Please draw the axle for one wheel of a steerable camera dolly. It is fixed into a vertical steel kingpin, 28.6 mm in diameter, that has an 18 mm cross hole. All distances count outward from the kingpin's axis.

The wheel's middle is at 83 mm. Its hub is 75 mm wide, with a 20 mm bore ball bearing, 12 mm wide, flush at each end and a spacer tube between them. An M16 lock nut, 20 mm high, clamps the bearings' inner rings from outside.

Dolly, column and camera weigh 220 kg. On an uneven floor two wheels can carry it all, so allow 1.1 kN on one wheel, and some reserve for cable ramps. The dolly moves at walking pace, now and then in the wet. Forty axles a year.

The axle is turned from S355 bar, which welds well to the kingpin. A 17.9 mm spigot locates it in the cross hole, and a 25.4 mm collar seats against the kingpin and takes the fillet weld. The collar's flat end touches the round pin only above and below. At the sides it leaves a gap, 3 mm wide at the spigot and over 6 mm at the collar's edge, which a fillet alone can't bridge. Fill it with weld from the spigot outward before laying the fillet.

The collar ends at 45.5 mm, where the inner bearing rests. From there the seat is 19.98 mm, a sliding fit. It stops at 119.5 mm, 1 mm short of the outer bearing's face, so the nut clamps the rings and not the shoulder. After a short relief, the M16 thread runs to 142.5 mm, just past the nut.

Bending peaks where the seat meets the collar. The wheel's middle is 37.5 mm further out, so 1,100 N × 37.5 mm / 785 mm³ = 53 MPa. At the weld it is 1,100 × 68.7 / 1,609 = 47 MPa. A bump of three times the load still stays below half the yield stress.

CAD program (build123d, mm):

```python
"""Stub axle. z counts from the kingpin's axis."""

from build123d import *

HUB_W = 75
WHEEL_OUT = 83
KINGPIN_D = 28.575
STUB_SPIGOT_D = 18
turned = []


def revolved(points):
    """Revolves a half section of (radius, z) points about z."""
    with BuildSketch(Plane.XZ) as half:
        Polygon(*points, align=None)
    revolve(half.sketch, Axis.Z)
    turned.append(points)


def stepped(outside, inside=(), edge=0.5):
    """A turned body from steps of (diameter, from z, to z), with a lead-in chamfer on each outer corner."""
    inside = inside or [(0, outside[0][1], outside[-1][2])]
    ring = [(d / 2, z) for d, *ends in outside for z in ends] + [(d / 2, z) for d, *ends in inside[::-1] for z in ends[::-1]]
    ring, points = [Vector(p) for p in ring], []
    for a, b, c in zip(ring[-1:] + ring, ring, ring[1:] + ring[:1]):
        size = min(edge, (b - a).length / 2.5, (c - b).length / 2.5)
        corner = b.X > 0 and (b - a).cross(c - b).Z > 0 and size >= 0.2
        points += [b + (a - b).normalized() * size, b + (c - b).normalized() * size] if corner else [b]
    revolved([(p.X, p.Y) for p in points])


with BuildPart() as axle:
    inner, outer = WHEEL_OUT - HUB_W / 2, WHEEL_OUT + HUB_W / 2 - 1
    stepped([(STUB_SPIGOT_D - 0.1, -10, KINGPIN_D / 2), (25.4, KINGPIN_D / 2, inner), (19.98, inner, outer), (12.8, outer, outer + 4), (16, outer + 4, outer + 23)], edge=0.8)

result = axle.part
```
